When a pool cleaner's intake is sealed by the liner, this flap must let water in through a port in the intake's side wall.

Take the wall's lower inner edge as datum. The wall is 2.2 mm thick. The port is 18 mm wide and 6 mm high, with its sill 7.8 mm up, and a thin upright bar crosses it, 1.6 mm wide and 4.5 mm to one side of its middle. Outside the wall a deck lies 5 to 7.5 mm up; next to the wall it has a slot 5.8 mm wide and 3.8 mm deep, centred on the port. You can fix to any of these, from below only. Below the edge is open water.

Suction is inside the wall: about 3 kPa in work, when the port should stay shut, and up to 30 kPa when blocked. The owner must be able to remove it. Chlorinated water, two per cleaner, 60,000 a year.

Hinge, seal and fixing can be one piece if it is soft, so this is a TPU moulding of 85 Shore A.

The leaf lies inside the wall, where suction pulls it open. It is 22 mm wide, thins from 2.2 mm at its top to 2.0 mm at the wall's edge, and laps the port by 2 mm at the sides and top. It is moulded leaning 1 mm into the wall, and this preload keeps it shut in work. I estimate that it is wide open at 15 kPa; that is to be tested.

A clip straddles the wall's lower edge and pinches it by 0.15 mm. At 4 mm thick it is about eight times as stiff as the leaf's root, (4 / 2.0)³, so the leaf bends and the clip stays put.

A hook 5 mm wide rises through the deck's slot and drops over the port's sill from outside, with a 1.2 mm nose. Pulling it outward frees the flap. The profile runs straight across the width, so two plates form it without slides.

The model, in FreeCAD:

```python
"""Relief flap."""

import FreeCAD as App
import Part
from FreeCAD import Vector

WALL = 2.2
SLIP = 0.1  # play on each side of a seat that only locates
EASE = 0.3  # lead-ins of clip and hook, and room under the deck
BELL_Z = 14.5
FLANGE_T = 2.5
DECK_Z = 22
PORT_Z = 25.3
PORT_L = 18
PORT_H = 6
FLAP_T, FLAP_LAP, FLAP_PRELOAD, FLAP_GRIP = 2.2, 2, 1, 0.15
FLAP_CLIP_T, FLAP_HOOK_W, FLAP_HOOK_T, FLAP_HOOK_H, FLAP_CATCH = 4, 5, 2, 2.5, 1.2
FLAP_SILL = PORT_Z - PORT_H / 2 - BELL_Z
FLAP_H = FLAP_SILL + PORT_H + FLAP_LAP


def extrude_section(points, width):
    """Extrude a closed (y, z) outline along x, centred on x = 0."""
    outline = [Vector(-width / 2, y, z) for y, z in points]
    face = Part.Face(Part.makePolygon(outline + outline[:1]))
    return face.extrude(Vector(width, 0, 0))


def make_relief_flap():
    """The black leaf behind a port, 85 Shore A. It leans on the wall and stays shut at working suction; when the liner or a leaf seals the intake, it opens and lets water in.
    The origin is the inner edge of the wall that it clips on, and +y is outward."""
    leg, sill = DECK_Z - FLANGE_T - BELL_Z - EASE, FLAP_SILL + 2 * SLIP
    shank, tip = WALL + 2 * SLIP, sill + FLAP_HOOK_H
    flap = extrude_section([
        (0, 0), (FLAP_PRELOAD, FLAP_H), (FLAP_PRELOAD - FLAP_T, FLAP_H), (-FLAP_T, -FLAP_CLIP_T), (WALL + FLAP_CLIP_T, -FLAP_CLIP_T),
        (WALL + FLAP_CLIP_T - EASE, leg), (WALL + 2 * EASE, leg), (WALL - FLAP_GRIP, leg - 1.5), (WALL, 0),
    ], PORT_L + 2 * FLAP_LAP)
    # the two long edges at the bottom of the clip
    bottom = [e for e in flap.Edges
              if abs(e.CenterOfMass.x) < 1e-4 and abs(e.CenterOfMass.z + FLAP_CLIP_T) < 1e-4]
    flap = flap.makeFillet(FLAP_T / 2, bottom)
    # a hook rises from the clip through the deck and drops over the sill from outside; the opening leaf presses it further on
    hook = extrude_section([
        (shank, 0), (shank + FLAP_HOOK_T, 0), (shank + FLAP_HOOK_T, tip), (shank + EASE, tip),
        (shank - FLAP_CATCH, sill + 2 * EASE), (shank - FLAP_CATCH, sill), (shank, sill),
    ], FLAP_HOOK_W)
    return flap.fuse(hook).removeSplitter()


result = make_relief_flap()
Part.show(result)
```
